The outer link of a desktop force-feedback arm: it pivots at the elbow, a rod steers its tail, and a pen hangs from its tip on a steel ball.

- Datum: elbow axis x; z toward the tail, y to the rear, in mm. Other links move beyond x = 0, so stay at x ≥ 0.5.
- Elbow: two ball bearings, 10 outside, 3 wide, with flanges 11.2 × 0.6. Their flanged faces lie at x = 0.5 and 20.5.
- Tail pivot, z = 36: bush with a 8.95 shank and a 10.6 flange against x = 0.5, both bonded to this link with epoxy. An M5 locknut, 8 across flats, bears on its end at x = 10 and reaches 15.
- Ball, 12 across: centre (8.25, −4.4, −147).
- Its magnet: 10 across, from 3.6 to 12.6 behind that centre, on an axis leaning 55° from +z toward +y; M3 thread in its back. The ball touches only the magnet.
- Loads: 5 N at the ball in any direction, 50 N at the tail, 18 N to pull the ball off.
- No heat source nearby. 150 a year.

Nothing warms this link, so it can be PETG, printed with its inner face on the bed and the layers running along it. Only the socket needs support.

It is 15.5 mm thick and swells to 20.4 mm at the elbow, where the bearings need the width. Their centres come 17 mm apart, so 5 N sideways at 147 mm loads each with 43 N. Reaming the 9.97 mm bore gives them a press fit, with about 4 mm of plastic around it.

The depth follows the bending moment, from about 18.5 mm at the elbow to 11.8 mm near the tip. At z = −55, 5 N × 92 mm on 12.6 × 15.5 mm is about 1 MPa.

The tip narrows into a round boss, 12.8 mm across. A spherical relief keeps the print 0.3 mm off the ball. Behind the magnet, 4.9 mm of plastic carries its screw's head. The tail's 9 mm seat ends 0.5 mm before the locknut, which sits in a hexagonal pocket.

The model, in CadQuery:

```python
"""Forearm."""

import math
import cadquery as cq

CRANK_LENGTH = 36  # also the forearm's tail
FOREARM_LENGTH = 147
LINK_GAP = 0.5  # from the middle plane to the links on either side
LUG_R = 7
FOREARM_THICK, FOREARM_ELBOW_THICK, FOREARM_SWELL, FOREARM_EDGE = 15.5, 20.4, 22, 1.6
FOREARM_HALF = [(0, 9.4), (-24, 7.3), (-55, 6.3), (-105, 5.9), (-126, 5.9)]  # z, half the depth
FOREARM_TIP = [(-134, 0.3, 14.2, 11.4, 2.2), (-142, 1.4, 10.6, 8.6, 3.4)]  # z, y, width, depth, corner
BALL_D, BALL_AHEAD = 12, 4.4
SOCKET_ANGLE, SOCKET_R, SOCKET_BACK_R = 55, 6.4, 4.4
SOCKET_RIM, SOCKET_TAPER, SOCKET_BACK = 3.6, 13.5, 17.5  # along its axis from the ball's centre
BALL_PLAY = 0.3  # the ball runs in the magnet's cup, clear of the print
POT_MAGNET_D = 10
POT_BACK = 12.6
BALL_AT = (LINK_GAP + FOREARM_THICK / 2, -BALL_AHEAD, -FOREARM_LENGTH)
PIVOT_HEAD_H = 4.5
ROD_SHOULDER = 20
ROD_HEAD_AT, ELBOW_HEAD_AT = 11.5, 22.5  # from the middle plane
MF_D = 10
MF_FLANGE_D = 11.2
MF_FLANGE = 0.6
ROD_SEAT_D = 9
BUSH_FLOOR = 1.5
WAVE_SPRING = (6.2, 8.2, 2)
SPOTFACE_D = MF_FLANGE_D + 0.4
ELBOW_HUB = ELBOW_HEAD_AT - WAVE_SPRING[2] - LINK_GAP  # over both bearings
ROD_NUT_AT = ROD_SHOULDER - ROD_HEAD_AT + BUSH_FLOOR
SEAT_SHORT = 0.5  # a bush's seat ends this far before the nut
M3_CLEAR = 3.4
PUSH_FIT, PRESS_FIT = 0.2, 0.03  # on the diameter: play in printed seats, interference in reamed ones


def sin(degrees):
    return math.sin(math.radians(degrees))


def cos(degrees):
    return math.cos(math.radians(degrees))


def turned(points):
    """A solid of revolution about z from its half section."""
    return cq.Workplane("XZ").polyline(points).close().revolve(360, (0, 0, 0), (0, 1, 0))


def bore(diameter, depth, lead_in):
    """A cutter: a hole from z = 0 downward, with a chamfered mouth."""
    r = diameter / 2
    return turned([(0, 0), (0, -depth), (r, -depth), (r, -lead_in), (r + lead_in, 0)])


MF_BORE = MF_D - PRESS_FIT
SOCKET = cq.Plane(BALL_AT, xDir=(1, 0, 0), normal=(0, sin(SOCKET_ANGLE), cos(SOCKET_ANGLE)))  # in the forearm; z points into it


def pivot_seat(side, diameter, nut_at):
    """A cutter along x: the reamed seat of a pivot's bush, which ends in the drill's point, and the pocket of its locknut."""
    r, depth = diameter / 2, nut_at - LINK_GAP - SEAT_SHORT
    inner = cq.Plane((side * LINK_GAP, 0, 0), xDir=(0, 0, 1), normal=(-side, 0, 0))
    seat = bore(diameter, depth, 0.3).val().moved(inner.location)
    point = cq.Solid.makeCone(
        r, 0, r * cos(59) / sin(59), cq.Vector(side * (LINK_GAP + depth), 0, 0), cq.Vector(side, 0, 0)
    )
    pocket = cq.Workplane(inner).workplane(offset=-depth).polygon(6, (8 + PUSH_FIT) / cos(30)).extrude(-nut_at)
    return pocket.union(cq.Workplane(obj=seat)).union(cq.Workplane(obj=point))


def hub_bore(length):
    """A cutter: the bore for two flanged bearings whose faces lie at z = 0 and -length, with a chamfer and a spot face at either end."""
    r, spot = MF_BORE / 2, SPOTFACE_D / 2
    top = [(r, -MF_FLANGE - 0.2), (r + 0.2, -MF_FLANGE), (spot, -MF_FLANGE), (spot, PIVOT_HEAD_H), (0, PIVOT_HEAD_H)]
    return turned([*top, *[(x, -length - z) for x, z in top[::-1]]])


thin, thick = LINK_GAP + FOREARM_THICK, LINK_GAP + FOREARM_ELBOW_THICK
neck_z, neck = FOREARM_HALF[-1]

socket_boss = (
    turned([(0, SOCKET_RIM), (SOCKET_R, SOCKET_RIM), (SOCKET_R, SOCKET_TAPER), (SOCKET_BACK_R, SOCKET_BACK), (0, SOCKET_BACK)])
    .faces("<Z")
    .edges()
    .fillet(0.4)
)


def round_corners(sketch, y, radius):
    """Rounds the corners of a sketch that lie at the height y."""
    level = cq.selectors.BoxSelector((-50, y - 0.1, -1), (50, y + 0.1, 1))
    return sketch.reset().vertices(level).fillet(radius).reset()


def rounded_section(z, y, width, depth, corner):
    """The outline of the tip at the height z."""
    face = cq.Face.makePlane(depth, width)
    outline = face.fillet2D(corner, face.Vertices()).outerWire()
    return outline.moved(cq.Location(cq.Vector(BALL_AT[0], y, z)))


back = [(LUG_R, CRANK_LENGTH - 12), *[(half, z) for z, half in FOREARM_HALF]]
outline = [(-LUG_R, CRANK_LENGTH), *[(-y, z) for y, z in back], *back[::-1], (LUG_R, CRANK_LENGTH)]
side = cq.Sketch().arc((0, CRANK_LENGTH), LUG_R, 0, 180)
for start, end in zip(outline, outline[1:]):
    side = side.segment(start, end)
side = side.assemble()
for (_, z), radius in zip(back, (60, 30, 150, 300, 300)):
    side = round_corners(side, z, radius)
forearm = cq.Workplane("YZ", origin=(LINK_GAP, 0, 0)).placeSketch(side).extrude(FOREARM_ELBOW_THICK + 1)

# the outer face swells round the elbow
swell = cq.Sketch().polygon(
    [
        (thin, 60),
        (thin, FOREARM_SWELL),
        (thick, 6.5),
        (thick, -6.5),
        (thin, -FOREARM_SWELL),
        (thin, -170),
        (30, -170),
        (30, 60),
        (thin, 60),
    ]
)
for z, radius in ((FOREARM_SWELL, 60), (-FOREARM_SWELL, 60), (6.5, 8), (-6.5, 8)):
    swell = round_corners(swell, z, radius)
forearm = forearm.cut(cq.Workplane("XZ").placeSketch(swell).extrude(20, both=True))
forearm = forearm.edges().filter(lambda e: e.BoundingBox().zlen > 0.01).fillet(FOREARM_EDGE)

# the tip narrows into the socket's boss
sections = [(neck_z, 0, FOREARM_THICK, 2 * neck, FOREARM_EDGE), *FOREARM_TIP]
tip = cq.Solid.makeLoft([rounded_section(*section) for section in sections])
forearm = forearm.union(cq.Workplane(obj=tip))
forearm = forearm.cut(cq.Workplane("YZ", origin=(LINK_GAP, 0, 0)).rect(100, 500).extrude(-20))

forearm = (
    forearm.union(cq.Workplane(obj=socket_boss.val().moved(SOCKET.location)))
    .cut(cq.Workplane(SOCKET).sphere(BALL_D / 2 + BALL_PLAY))
    .cut(cq.Workplane(SOCKET).circle((POT_MAGNET_D + PUSH_FIT) / 2).extrude(POT_BACK))
    .copyWorkplane(cq.Workplane(SOCKET).workplane(offset=SOCKET_BACK + 5))
    .pushPoints([(0, 0)])
    .cboreHole(M3_CLEAR, 2 * 3.2, 5, 12)
)

hub = cq.Plane((LINK_GAP + ELBOW_HUB, 0, 0), xDir=(0, 1, 0), normal=(1, 0, 0))
forearm = forearm.cut(cq.Workplane(obj=hub_bore(ELBOW_HUB).val().moved(hub.location)))
forearm = forearm.cut(pivot_seat(1, ROD_SEAT_D, ROD_NUT_AT).translate((0, 0, CRANK_LENGTH)))

result = forearm
```
